A sweeping robot pushes its broom by a round shank that can roll in a sleeve. One cross pin keeps the shank in, takes all the thrust along it and ends the roll at about 9° each way. The shank has a 10 mm cross hole. The sleeve is 35 mm inside and 50 mm outside, with a slot above and one below, each 10.4 mm along the shank and 17.5 mm across. Tyre grip limits the thrust to 3 kN. The pin goes in from above, must not work loose, and has to come out in the yard with simple tools. It sits in spray and grit. 30 a year.

A headed pin with a spring clip goes in from above and comes out with a screwdriver. The shaft is 9.9 mm, an easy fit in the 10 mm hole. The 18 mm head, 4 mm high, bridges the narrow way of the slot.

Below, an 8 mm groove takes an E-clip of 16 mm, which also bridges the slot. Head and clip stand 50.5 mm apart, so over the 50 mm sleeve the pin keeps half a millimetre of play and can swing with the shank.

The thrust shears the pin in two places: 3,000 / (2 x 77 mm²) = 19 MPa. That is low, but the pin also takes every knock at the ends of the roll. Turned from quenched and tempered 42CrMo4 it resists dents, which would lock it in its hole. Zinc protects it from the wet.

CAD program (build123d, mm):

```python
"""Roll pin."""

import math
from build123d import *

E_CLIPS = {8: (16, 1), 9: (18.5, 1.1), 12: (23, 1.3)}  # DIN 6799 by groove: outside, thickness
PLATE = 6
WELL_Y, WELL_T = 40, 4
SLEEVE_D = 50


def headed_pin(d, head, grip, groove):
    """A pin that hangs from its head at z = 0, with an E-clip's groove just past the grip."""
    end = -grip - E_CLIPS[groove][1] - 0.05
    return [(d, end - 4, end), (groove, end, -grip), (d, -grip, 0), (head, 0, 4)]


GRIPS = {"lift": 2 * (WELL_Y + WELL_T) + 0.5, "crank": SLEEVE_D + 2 * PLATE + 0.5, "roll": SLEEVE_D + 0.5}
ROLL_PIN_STEPS = headed_pin(9.9, 18, GRIPS["roll"], 8)


def rounded(points):
    """A face through corners (x, y) or (x, y, radius)."""
    corners = []
    for before, here, after in zip(points[-1:] + points[:-1], points, points[1:] + points[:1]):
        p, r = Vector(*here[:2]), here[2] if len(here) > 2 else 0
        u, v = (Vector(*before[:2]) - p).normalized(), (Vector(*after[:2]) - p).normalized()
        half = math.acos(max(-1, min(1, u.dot(v)))) / 2
        corners.append((p + u * r / math.tan(half), p + (u + v).normalized() * (r / math.sin(half) - r), p + v * r / math.tan(half)) if r else (p,))
    edges = []
    for here, after in zip(corners, corners[1:] + corners[:1]):
        if len(here) == 3:
            edges.append(Edge.make_three_point_arc(*here))
        if (after[0] - here[-1]).length > 1e-6:
            edges.append(Edge.make_line(here[-1], after[0]))
    face = Face(Wire(edges))
    return face if face.normal_at().Z > 0 else -face


def contour(steps, inside=False, edge=0.5):
    """The (diameter, z) corners of a turned outside or bore of (diameter, from, to) steps, with its edges chamfered, but not at grooves."""
    way, points = -1 if inside else 1, []
    sizes = [d * way for d, _, _ in steps]
    groove = [0 < k < len(steps) - 1 and sizes[k] < min(sizes[k - 1], sizes[k + 1]) and steps[k][2] - steps[k][1] < 4 for k in range(len(steps))]
    for k, (d, low, high) in enumerate(steps):
        broken = [not 0 <= n < len(steps) or (sizes[n] < sizes[k] - 2.5 * edge and not groove[n]) for n in (k - 1, k + 1)]
        points += [(d - 2 * edge * way, low), (d, low + edge)] if broken[0] else [(d, low)]
        points += [(d, high - edge), (d - 2 * edge * way, high)] if broken[1] else [(d, high)]
    return points


def half_section(outside, bore=None):
    inner = contour(bore, True)[::-1] if bore else [(0, outside[-1][2]), (0, outside[0][1])]
    return Plane.XZ * rounded([(d / 2, z) for d, z in contour(outside) + inner])


outside = ROLL_PIN_STEPS
bore = None

with BuildPart() as piece:
    revolve(half_section(outside, bore), Axis.Z)

result = piece.part
```
